- Carries the tool in front of a guided air cylinder and ties its three rods together. In mm, x and y from the midpoint between the guide rods, y up.
- Guide rods at x ±23, y 0: diameter 10, flats 8 apart, 4 long. Piston rod at 0, 1.4: diameter 8, flats 7 apart, 7.5 long. All flats face sideways; each rod has an M5 thread, 11 deep, in its end. The rod screws are ISO 14580 M5 x 12, with a head 8.5 across and 3.7 high.
- No rod may turn when tightened, yet the rods must be able to align first.
- Tool: four M5 screws on a 20 square about the piston rod, and two 5 mm locating sleeves at x ±14, y 1.4, standing out 1.2 from the tool. Nothing may stand out of the plate's tool face.
- Load: 64 N, 50 in front; 2.03 N m of roll; up to 1.1 kN at the stops.
- Stay within the housing's outline behind it, 67 x 32. Retracted, the plate comes within 2 of the housing.
- Tools change often. 3,000 a year.

Frequent tool changes wear threads, and the upper two M5 holes have only 1.1 of metal to the top edge. I therefore choose C45 steel over aluminium and accept the extra moving mass.

The plate is a slice of 65 x 30 bright flat bar, so its four sides need no milling beyond the corners. It is milled from both faces, tumbled and nickel plated.

Thickness is 10, shared out under each rod screw: a counterbore 4 deep hides a 3.7 high head, 3.5 of steel carries it, and a recess 2.5 deep behind takes the rod's end. In the worst case the shear in the steel under the head is 1,100 / (π × 8.5 × 3.5) = 12 MPa.

Each recess copies its rod's flats with 0.3 of play, and the round part with 0.1. The rods can settle into line before the screws are tightened, but can't spin.

The tool's threads go right through, so a tool screw may reach no more than 10 into the plate: one that stands out over 2 behind strikes the housing. The locating holes are 5 H7 and 1.3 deep, just over what the sleeves need.

The model, in CadQuery:

```python
"""Yoke plate. The tool face is z = 0; the rods come from below."""

import math
import cadquery as cq

AXIS_Z = 17.4
GUIDE_PITCH = 46
M5 = 5
M5_CLEAR = 5.5
POINT = 140  # drill points
BREAK = 0.2  # broken edges
LEAD = 0.3  # lead-ins, on the radius
PLAY = 0.1  # where a turned piece only lies in its place, or a plastic one runs
HOUSING_H = 32
CORNER = 1
YOKE_W = 65
YOKE_H = 30
YOKE_T = 10
TOOL_SQUARE, TOOL_MOUTH = 20, 5.2  # four M5 for the tool
LOCATOR_PITCH, LOCATOR_D, LOCATOR_DEPTH = 28, 5, 1.3  # 5 H7, for the tool's centring sleeves
LOCATOR_PILOT_D, LOCATOR_PILOT = 4.8, 1.8
HEAD_SINK_D, HEAD_SINK = 10, 4
ROD_RECESS, RECESS_R, FLATS_PLAY = 2.5, 1.25, 0.3  # each recess takes its rod's flats, so no rod turns with its screw
GUIDE_D = 10
GUIDE_FLATS_AF = 8
ROD_D = 8
FLATS_AF = 7
GUIDE_Z = HOUSING_H / 2
GUIDE_X = (-GUIDE_PITCH / 2, GUIDE_PITCH / 2)
AXIS_RISE = AXIS_Z - GUIDE_Z
YOKE_RODS = [(0, AXIS_RISE), *[(x, 0) for x in GUIDE_X]]
RECESSES = [(ROD_D + PLAY, FLATS_AF + FLATS_PLAY, YOKE_RODS[:1]), (GUIDE_D + PLAY, GUIDE_FLATS_AF + FLATS_PLAY, YOKE_RODS[1:])]  # the play lets the rods align before they are tightened
TOOL_HOLES = [(i * TOOL_SQUARE / 2, AXIS_RISE + j * TOOL_SQUARE / 2) for i, j in ((-1, -1), (1, -1), (1, 1), (-1, 1))]
LOCATORS = [(side * LOCATOR_PITCH / 2, AXIS_RISE) for side in (-1, 1)]


def point_length(d):
    return d / 2 / math.tan(math.radians(POINT / 2))


def drilled(d, depth):
    """A blind hole below z = 0, with the drill's point."""
    return (
        cq.Workplane("XZ")
        .polyline([(0, 0), (d / 2, 0), (d / 2, -depth), (0, -depth - point_length(d))])
        .close()
        .revolve(360, (0, 0, 0), (0, 1, 0))
    )


def flatted(d, width, r):
    """A circle with two flats and rounded corners."""
    return cq.Sketch().circle(d / 2).rect(width, 2 * d, mode="i").vertices().fillet(r).reset()


def recess(d, width):
    """A round recess with two flats, that rises from z = 0, with its lead-in."""
    pocket = cq.Workplane("XY").placeSketch(flatted(d, width, RECESS_R)).extrude(ROD_RECESS)
    lead_in = (
        cq.Workplane("XY")
        .placeSketch(flatted(d + 2 * LEAD, width + 2 * LEAD, RECESS_R + LEAD))
        .extrude(LEAD, taper=45)
    )
    return pocket.union(lead_in)


yoke = (
    cq.Workplane("XY")
    .rect(YOKE_W, YOKE_H)
    .extrude(-YOKE_T)
    .edges("|Z")
    .chamfer(CORNER)
    .pushPoints(YOKE_RODS)
    .cboreHole(M5_CLEAR, HEAD_SINK_D, HEAD_SINK)
)

for d, width, places in RECESSES:
    for x, y in places:
        yoke = yoke.cut(recess(d, width).translate((x, y, -YOKE_T)))

yoke = yoke.pushPoints(TOOL_HOLES).cskHole(M5, TOOL_MOUTH, 90)

for x, y in LOCATORS:
    yoke = yoke.cut(drilled(LOCATOR_PILOT_D, LOCATOR_PILOT).translate((x, y, 0)))
yoke = yoke.pushPoints(LOCATORS).cskHole(LOCATOR_D, LOCATOR_D + 2 * BREAK, 90, LOCATOR_DEPTH)

result = yoke
```
